Fifteen times a year, a dosing head needs a cover that keeps fingers off its plunger drive but lets the user watch it. The drive stands in front of a back plate 82 mm wide, between the top of a base block (height 0) and the top of the uppermost shelf at 441 mm. The shelves are 78 mm wide and reach 38 mm forward of the plate, with their front corners bevelled by 2 mm; the lowest and the highest have M3 threads in both sides, 25 mm forward of the plate, at heights of 58 and 436 mm. A crosshead 58 mm wide, reaching 33 mm forward, runs up and down between 165 and 393 mm. The cover bears no load beyond a knock, and must come off for service.

Seeing the drive calls for a clear sheet, and 2 mm acrylic bends hot over a simple form. One U-shaped piece covers the front and both sides, so no joint blocks the view and no mould is needed for fifteen a year.

Its size follows the shelves. An outside width of 82 mm puts the walls against their 78 mm and flush with the back plate. The walls are 40 mm deep and close on that plate. The bends have an inner radius of 2 mm, which the bevelled corners make room for.

The crosshead keeps 5 mm to the front and 10 mm to each side, so a knock will not push the sheet into it. Four 3.4 mm holes take the M3 screws. The upper two leave 3.3 mm to the edge, so these screws are to be drawn up lightly.

The part in build123d (millimetres):

```python
"""Guard. Lies on its front: y is the height above the room's floor, and the top of the base block (height 0) is at y = 1526."""

from build123d import *

TIP_Y = 330
HEAD_W, HEAD_Y0, HEAD_Y1, HEAD_T, HEAD_Z0, HEAD_Z1 = 82, 309, 357, 8, 1460, 1967
GUARD_T, BASE_H = 2, 66
MOTOR_SHELF = (1577, 14)
TOP_SHELF = (1957, 10)
GUARD_SCREW_Y = -6
THREAD = {3: (0.5, 3.4, 5.5, 2.5), 4: (0.7, 4.5, 7, 3), 5: (0.8, 5.5, 8.5, 4), 6: (1, 6.6, 10, 5), 8: (1.25, 9, 13, 6)}
WAYS = {"+X": (1, 0, 0), "-X": (-1, 0, 0), "+Y": (0, 1, 0), "-Y": (0, -1, 0), "+Z": (0, 0, 1), "-Z": (0, 0, -1)}
DOWN = (Align.CENTER, Align.CENTER, Align.MAX)
CUT = Mode.SUBTRACT


def at(x=0, y=0, z=0, up="+Z", along=None):
    """A place whose z axis points the way up, and whose x axis the way along."""
    return Plane((x, y, z), WAYS[along or ("+Y" if up[1] == "X" else "+X")], WAYS[up]).location


def slab(x0, x1, y0, y1, z0, z1, mode=Mode.ADD):
    with Locations(((x0 + x1) / 2, (y0 + y1) / 2, (z0 + z1) / 2)):
        Box(abs(x1 - x0), abs(y1 - y0), abs(z1 - z0), mode=mode)


def drill(places, d, depth):
    with Locations(*places):
        Cylinder(d / 2, depth, align=DOWN, mode=CUT)


def clear(places, m, depth):
    drill(places, THREAD[m][1], depth)


def pan(x0, x1, y0, y1, t, left=0, right=0, front=0, rear=0, way=1):
    """Folded sheet by its outer sizes: a floor at z = 0 and walls of these heights, bent up (way 1) or down, inner radius t."""
    a, b, c, d = x0 + 2 * t * bool(left), x1 - 2 * t * bool(right), y0 + 2 * t * bool(front), y1 - 2 * t * bool(rear)
    slab(a, b, c, d, 0, way * t)
    for height, start, out, run in ((left, (a, c), "-X", (0, d - c)), (right, (b, c), "+X", (0, d - c)), (front, (a, c), "-Y", (b - a, 0)), (rear, (a, d), "+Y", (b - a, 0))):
        if height:
            with BuildSketch(Plane(start, WAYS[out], Vector(WAYS[out]).cross(Vector(0, 0, way)))) as wall:
                with BuildLine():
                    RadiusArc((0, 0), (2 * t, 2 * t), -2 * t)
                    Polyline((2 * t, 2 * t), (2 * t, height), (t, height), (t, 2 * t))
                    RadiusArc((t, 2 * t), (0, t), t)
                    Line((0, t), (0, 0))
                make_face()
            extrude(wall.sketch, amount=Vector(run).length, dir=Vector(run).normalized())


with BuildPart() as guard:
    pan(-HEAD_W / 2, HEAD_W / 2, HEAD_Z0 + BASE_H, HEAD_Z1, GUARD_T, left=HEAD_Y1 - HEAD_T - HEAD_Y0, right=HEAD_Y1 - HEAD_T - HEAD_Y0)
    clear([at(s * HEAD_W / 2, z + t / 2, TIP_Y + GUARD_SCREW_Y - HEAD_Y0, "+X" if s > 0 else "-X") for s in (-1, 1) for z, t in (MOTOR_SHELF, TOP_SHELF)], 3, GUARD_T)

result = guard.part
```
